A slicing machine's column hangs from two linear guides, each screwed under a bar that spans two end plates. Design the bar: two per machine, 50 a year.

Datum: one end plate's inner face, and the guide's seat.
- Clear span 582 mm.
- Guide: 580 mm long, 23 mm wide, M6 screws at 60 mm pitch, the first 21 mm from the plate.
- Each end plate has two countersunk M8 holes on the bar's centre line, 12.5 and 37.5 mm above the seat.
- Room: 60 mm wide, 65 mm above the seat.
- The column weighs 75 kg, shared by two bars. The knife pushes with 150 N, 1,480 mm above the guides. Under this push the bars' bending may let the knife lean 1 mm at most. The middle of the column's guide blocks travels from 121 to 461 mm.
- Under a cover, dry. Low mass is wanted.

Stiffness decides the section. Each bar takes half the tilting moment, 150 N x 1.48 m / 2 = 111 N m, and gives most with the column at either end of its travel, a = 121 mm from one plate and b = 461 mm from the other. A 30 x 50 mm aluminium bar on edge has 312,500 mm⁴. Resting freely on the plates, it turns by M (L² - 3ab) / 3 E I L = 0.5 mrad, or 0.75 mm at the knife. Laid flat, the same bar would allow 2 mm.

The stock size is sawn a little long, and a machine's two bars are milled together to 582 mm, so that the end plates stand square and parallel. The guide's seat is skimmed flat, by 0.5 mm at most, because stock bar bows and twists more than a guide allows; all holes are set out from the skimmed seat. At 49.5 mm high, the bar lets the knife lean 0.77 mm, still under 1 mm. 6061-T6 saves weight, and the cover keeps water off.

Each end has two M8 threads, 20 mm deep, because aluminium needs the length. They would run into the guide's outermost screw holes, 21 mm from the end. I leave those two out and tap the eight between them, M6 and 14 mm deep.

CAD program (build123d, mm):

```python
"""Rail bar. z runs along it from one end plate's inner face; y starts at mid-height and points down, so the guide's seat lies at y = 25."""

from math import radians, tan
from build123d import *

PITCH = {3: 0.5, 4: 0.7, 5: 0.8, 6: 1, 8: 1.25, 10: 1.5, 12: 1.75, 16: 2}  # ISO 261 coarse threads
BUFFER_H = 28
INFEED = 340
SADDLE_Y = (-18, 168)
END_Y = (SADDLE_Y[0] - INFEED - BUFFER_H, SADDLE_Y[1] + BUFFER_H)  # inner faces of the end plates
BAR_W, BAR_H, BAR_BOLTS = 30, 50, 12.5
RAIL_PITCH = 60
RAIL = {20: dict(w=20, h=17.5, screw=5, bore=9.5, sunk=8.5, block=(44, 77.5), height=30, holes=(32, 36), thread=6, length=1480),  # ISO 12090 series, size 20
        25: dict(w=23, h=22, screw=6, bore=11, sunk=9, block=(48, 84), height=40, holes=(35, 35), thread=8, length=580)}  # size 25
UP = (0, 0, 1)
DOWN = (0, 0, -1)
RIGHT = (1, 0, 0)
REAR = (0, 1, 0)
SIDES = (-1, 1)
CUT = Mode.SUBTRACT


def facing(x, y, z, way=UP, across=None):
    """A place whose z axis points that way."""
    return Plane((x, y, z), x_dir=across or (REAR if way[0] else RIGHT), z_dir=way).location


def both(half):
    return -half, half


def rail_holes(size):
    length = RAIL[size]["length"]
    count = int((length - 40) // RAIL_PITCH) + 1
    return [(length - (count - 1) * RAIL_PITCH) / 2 + k * RAIL_PITCH for k in range(count)]


class Block(BasePartObject):
    """A box between two sizes on each axis."""

    def __init__(self, x, y, z, mode=Mode.ADD):
        x, y, z = sorted(x), sorted(y), sorted(z)
        super().__init__(Solid.make_box(x[1] - x[0], y[1] - y[0], z[1] - z[0], Plane((x[0], y[0], z[0]))), mode=mode)


class BlindHole(BasePartObject):
    """A drilled hole with its point; if tapped, the thread has this depth and the core runs three pitches on."""

    def __init__(self, d, depth, tapped=False):
        core, floor = (round(d - PITCH[d], 1), depth + 3 * PITCH[d]) if tapped else (d, depth)
        outline = [(0, 0), (d / 2, 0), (d / 2, -depth), *([(core / 2, -depth), (core / 2, -floor)] if tapped else []), (0, -floor - core / 2 / tan(radians(59)))]
        super().__init__(Solid.revolve(Face(Wire.make_polygon([(r, 0, z) for r, z in outline])), 360, Axis.Z), mode=CUT)


BAR_L = END_Y[1] - END_Y[0]
BAR_RAIL = (BAR_L - RAIL[25]["length"]) / 2

with BuildPart() as p:
    Block(both(BAR_W / 2), both(BAR_H / 2), (0, BAR_L))
    with Locations(*[facing(0, BAR_H / 2, BAR_RAIL + z, REAR) for z in rail_holes(25)[1:-1]]):
        BlindHole(6, 14, tapped=True)
    with Locations(*[facing(0, s * BAR_BOLTS, z, way) for s in SIDES for z, way in ((0, DOWN), (BAR_L, UP))]):
        BlindHole(8, 20, tapped=True)

result = p.part
```
